Under a spray drone this crosspiece carries the two folding spray booms and ties the left and right legs together. Measure from the craft's centre line, outward on both sides.

- Leg clamps: 18 mm bore, at 257 mm.
- Boom hinge sockets: 18 mm bore, from 272 mm to a stop at 304 mm. A 2.9 mm thread-forming screw comes in from above at 283 mm, to stop each socket turning.
- The pump's plate is clamped on between the legs, also with 18 mm bores.

Loads: 34 N fore or aft at a nozzle's body 944 mm out, where the hinge itself would break; about 660 N of pull along the part when a 5 g landing spreads the legs. It is wet with chemicals all day. 100 a year.

Every neighbour grips an 18 mm round, and the socket stops set the length at 608 mm. The wall has to outlast the hinges, so that a snagged boom breaks a hinge and not the tie between the legs.

At the leg clamp the snag bends it with 34 N × 687 mm = 23 N m. A 1 mm wall gives a section modulus of 215 mm³ and 109 MPa, under half of 6061-T6's yield. The landing pull adds 660 / 53 = 12 MPa.

It is one straight tube, sawn and anodised, because a joint in the middle would weaken the tie between the legs. The only features are two 2.3 mm holes, 21 mm from each end, through the top wall. There the screws' tips lock the sockets, and fore-and-aft bending causes no stress.

CAD program (build123d, mm):

```python
"""Centre boom, drawn from one end along x, with z up; the craft's centre line is at x = 304."""

from build123d import *

TUBE_WALL = 1
X = Vector(1, 0, 0)
Z = Vector(0, 0, 1)
BOOM_D = 18
BOOM_ROOT = 317
KNUCKLE_SEAT = 13
KNUCKLE_KEYS = (34, 26)


def outline(points, plane=Plane.XY, radius=0):
    with BuildSketch(plane) as sketch:
        with BuildLine():
            FilletPolyline(*points, radius=radius, close=True) if radius else Polyline(*points, close=True)
        make_face()
    return sketch.sketch


def turn(outside, inside=None, axis=Axis.Z):
    """Revolves a wall between two lists of (radius, height), both rising."""
    inside = inside or [(0, outside[0][1]), (0, outside[-1][1])]
    points = list(dict.fromkeys([*outside, *inside[::-1]]))
    revolve(outline(points, Plane.XZ) if axis == Axis.Z else outline([(h, r) for r, h in points]), axis)


def rods(points, way, d, length, mode=Mode.ADD):
    add([Solid.make_cylinder(d / 2, length, Plane(p, z_dir=way)) for p in points], mode=mode)


def drill(points, way, d, depth):
    rods(points, way, d, depth, Mode.SUBTRACT)


def make_tube(d, length, wall=TUBE_WALL, holes=()):
    """A sawn tube along x; holes: (x, the side they enter from, diameter, through both walls)."""
    with BuildPart() as tube:
        turn([(d / 2, 0), (d / 2, length)], [(d / 2 - wall, 0), (d / 2 - wall, length)], Axis.X)
        for x, side, size, through in holes:
            drill([X * x + side * d], -side, size, 2 * d if through else d)
    return tube.part


def keyed(length, *keys):
    return (BOOM_D, length, TUBE_WALL, [(x, Z, 2.3, False) for x in keys])


FORK_KEY, TONGUE_KEY = (key - KNUCKLE_SEAT for key in KNUCKLE_KEYS)
CENTRE_LEN = 2 * (BOOM_ROOT - KNUCKLE_SEAT)
CENTRE_BOOM = keyed(CENTRE_LEN, FORK_KEY, CENTRE_LEN - FORK_KEY)

result = make_tube(*CENTRE_BOOM)
```
